We need the two broad faces of a short floor post that carries a rail track. Heights are from the floor, lengths from the post's centre.

- Below: a steel foot plate, 250 mm across the track and 340 mm along it, top at 16 mm.
- Above: the track beam's lower flange, 200 mm wide and 12 mm thick, underside at 386 mm.
- Between the two faces: an 8 mm web, which ends 135 mm to each side of the centre, along the track.
- The foot's M16 bolts stand between the faces, 60 mm from the centre along the track, and need a spanner.

One post takes up to 8 kN downward, and 1 kN sideways at the rail head, 805 mm up. It stands in a dry workshop with slag about. Eight posts a machine make 960 faces a year.

The face fills the height between foot and track: 386 - 16 = 370 mm. I make it 200 mm wide, so that it meets the track's flange over its full width and can be welded along all of it.

Strength doesn't set the thickness. Half of 8 kN on 200 x 12 mm is 1.7 MPa. The side force gives 1000 x 789 = 789,000 N mm at the foot; over two faces with a section modulus of 80,000 mm³ each, that is 5 MPa. I take 12 mm because the track's flange is the same 200 x 12 flat, so one bar size in S235 serves both.

The outer face then lies 147 mm from the centre, and the foot plate stands out 23 mm beyond it for the weld. The foot bolts are reached from the open sides, so the piece needs no holes. It is a straight saw cut, with nothing to mark out.

CAD program (build123d, mm):

```python
"""Post flange. z = 0 is the foot plate's top, 16 mm above the floor; y = 0 is the middle of the flange's thickness, 141 mm from the post's centre."""

from build123d import *

H_HIGH = 294
H_WIDE = 200
H_FLANGE = 12
TRACK_TOP = 680
FOOT_T = 16
POST_HIGH = TRACK_TOP - H_HIGH - FOOT_T


def block(x0, x1, y0, y1, z0, z1, mode=Mode.ADD):
    with Locations(((x0 + x1) / 2, (y0 + y1) / 2, (z0 + z1) / 2)):
        Box(abs(x1 - x0), abs(y1 - y0), abs(z1 - z0), mode=mode)


def slab(x, y, z0, z1, at=(0, 0), mode=Mode.ADD):
    block(at[0] - x / 2, at[0] + x / 2, at[1] - y / 2, at[1] + y / 2, z0, z1, mode)


x = H_WIDE
y = H_FLANGE
z = POST_HIGH

with BuildPart() as p:
    slab(x, y, 0, z)

result = p.part
```
